This part joins the base joint of a 5 kg robot arm to the cast shoulder that turns on it. Heights count from the output face of the joint's bearing.

- Below: a turning ring of Ø65.96, 2 mm proud of the fixed ring around it. It has eight M5 threads on Ø50, every 45° from 22.5°, and a 4 mm pin on that circle at 0°, 4 mm proud.
- Above: the shoulder seats at 16 mm, in an 82 H7 bore 17 mm deep.
- The shoulder's eight M5 screws cross that seat on Ø62 every 45° from 0° and reach 10 mm past it. Those at 45, 90 and 135° are upright; the others' heads lean 25° toward 90°.
- A 6 mm pin at 200° on Ø70 stands 8 mm into the shoulder.
- Wiring needs Ø25 through the middle.
- Peak load: 204 N m, in torsion or tilt.
- 1,000 a year.

Two pilots have to run true to each other, so I turn the hub from 6061-T6 and then drill and mill it. A Ø66 recess, 1.5 deep, centres it on the bearing ring and leaves 0.5 above the fixed ring. The Ø81.96 outside centres the shoulder. As the recess already centres the hub, the 4 mm pin gets a radial slot and clocks it without centring it. Tightened to 5.5 N m, each M5 clamps with about 5.5 kN, so friction on Ø50 holds 8 × 5.5 × 0.15 × 25 = 165 N m in torsion. At peak the pin takes the other 39 N m: 1.6 kN, which is 124 MPa of shear in the pin and 98 MPa on the slot's wall.

Eight counterbores 9 deep sink the M5 heads below the shoulder's seat and leave 7 of metal under them. The shoulder's threads follow their screws, three upright and five leaning. A 1.5 deep spot face gives each drill a square start, and 8.5 of thread remains engaged, 1.7 diameters. In tilt the worst screws are those on Ø50, with 4 × 204 / (8 × 0.05) = 2.0 kN; a leaning one on Ø62 takes 4 × 204 / (8 × 0.062 × cos 25°) = 1.8 kN. The 6 mm pin hole keeps 3 of wall to the outside. As the outside already centres the shoulder, this hole and its mate in the shoulder are each placed within a zone of Ø0.02 from that fit, whose play of 0.02 a side takes up both errors. A 30 bore passes the wiring.

The part in CadQuery (millimetres):

```python
"""Turret hub. z = 0 is the joint's seat in its housing; the bearing's output face, from which the brief counts, lies at z = 61.5."""

import math
import cadquery as cq

LEAD = 0.3  # lead-in chamfers
SLIP = 0.04  # pilots and bonded seats, taken off the shaft
PIN_TRAVEL = 2  # of a dowel along its slot
PITCH = {5: 0.8}
CLEAR = {5: 5.5}

FACE = 61.5
NOSE_D = 66  # inner ring of the output bearing
OUTPUT_CIRCLE, OUTPUT_SCREW, OUTPUT_PIN = 50, 5, 4
FLOOR = 7  # of the link that it carries
PILOT = 1.5
PIN_PROUD = 4
HUB_D = 82
HUB_T = 16
HUB_BORE = 30
HUB_CIRCLE, HUB_SCREW, HUB_GRIP, HUB_SPOT = 62, (5, 16), 6, 1.5  # eight screws, evenly spaced on the joint face; grip: from there to their heads
HUB_BOLTS = ((0, (45, 90, 135)), (25, (180, 225, 270, 315, 360)))  # lean, places: a straight driver reaches them all through an opening in the shoulder's side at 90 degrees
HUB_DOWELS, HUB_PIN = (70, (200,)), (6, 16)  # the hub's outside centres the shoulder, and one dowel clocks it
HUB_TOP = FACE + HUB_T


def polar(d, angles, z=0):
    return [(d / 2 * math.cos(math.radians(a)), d / 2 * math.sin(math.radians(a)), z) for a in angles]


def revolved(*outline):
    """The solid of an outline of (diameter, z) about z."""
    return cq.Workplane("XZ").polyline([(d / 2, z) for d, z in outline]).close().revolve(360, (0, 0, 0), (0, 1, 0))


outside = HUB_D - SLIP
bottom = FACE - PILOT
hub = revolved(
    (outside - 2 * LEAD, bottom),
    (outside, bottom + LEAD),
    (outside, HUB_TOP - LEAD),
    (outside - 2 * LEAD, HUB_TOP),
    (HUB_BORE + 2 * LEAD, HUB_TOP),
    (HUB_BORE, HUB_TOP - LEAD),
    (HUB_BORE, FACE + LEAD),
    (HUB_BORE + 2 * LEAD, FACE),
    (NOSE_D, FACE),
    (NOSE_D, bottom + LEAD),
    (NOSE_D + 2 * LEAD, bottom),
)

# An H7 slot along x for a dowel that clocks its piece without centring it.
slot = (
    cq.Workplane("XY", origin=(OUTPUT_CIRCLE / 2, 0, FACE - 0.1))
    .slot2D(PIN_TRAVEL + OUTPUT_PIN, OUTPUT_PIN)
    .extrude(PIN_PROUD + 1 + 0.1)
)
hub = hub.cut(slot)

# Output screws, with their heads sunk from the joint face
hub = (
    hub.faces(">Z").workplane(origin=(0, 0, HUB_TOP))
    .polarArray(OUTPUT_CIRCLE / 2, 22.5, 360, 8)
    .cboreHole(CLEAR[OUTPUT_SCREW], 9, HUB_T - FLOOR)
)

# Reamed dowel hole
pin = HUB_PIN[0]
drill = pin - 0.2
depth = HUB_PIN[1] / 2 + 0.6
dowel_hole = revolved(
    (0, -depth - 0.18 * drill),
    (drill, -depth),
    (drill, -depth + 0.6),
    (pin, -depth + 0.6),
    (pin, 0.5),
    (0, 0.5),
)
for p in polar(*HUB_DOWELS, HUB_TOP):
    hub = hub.cut(dowel_hole.translate(p))

# The upright and the leaning screws of the turret: spot face, thread and tapping drill
thread = HUB_SCREW[0]
drill = thread - PITCH[thread]
thread_end = -HUB_SPOT - (HUB_SCREW[1] - HUB_GRIP)
drill_end = thread_end - 2 * PITCH[thread]
screw_hole = revolved(
    (0, drill_end - 0.18 * drill),
    (drill, drill_end),
    (drill, thread_end),
    (thread, thread_end),
    (thread, -HUB_SPOT),
    (thread + 1, -HUB_SPOT),
    (thread + 1, HUB_SPOT + 0.5),
    (0, HUB_SPOT + 0.5),
)
for lean, angles in HUB_BOLTS:
    leaning = screw_hole.rotate((0, 0, 0), (1, 0, 0), -lean)
    for p in polar(HUB_CIRCLE, angles, HUB_TOP):
        hub = hub.cut(leaning.translate(p))

result = hub
```
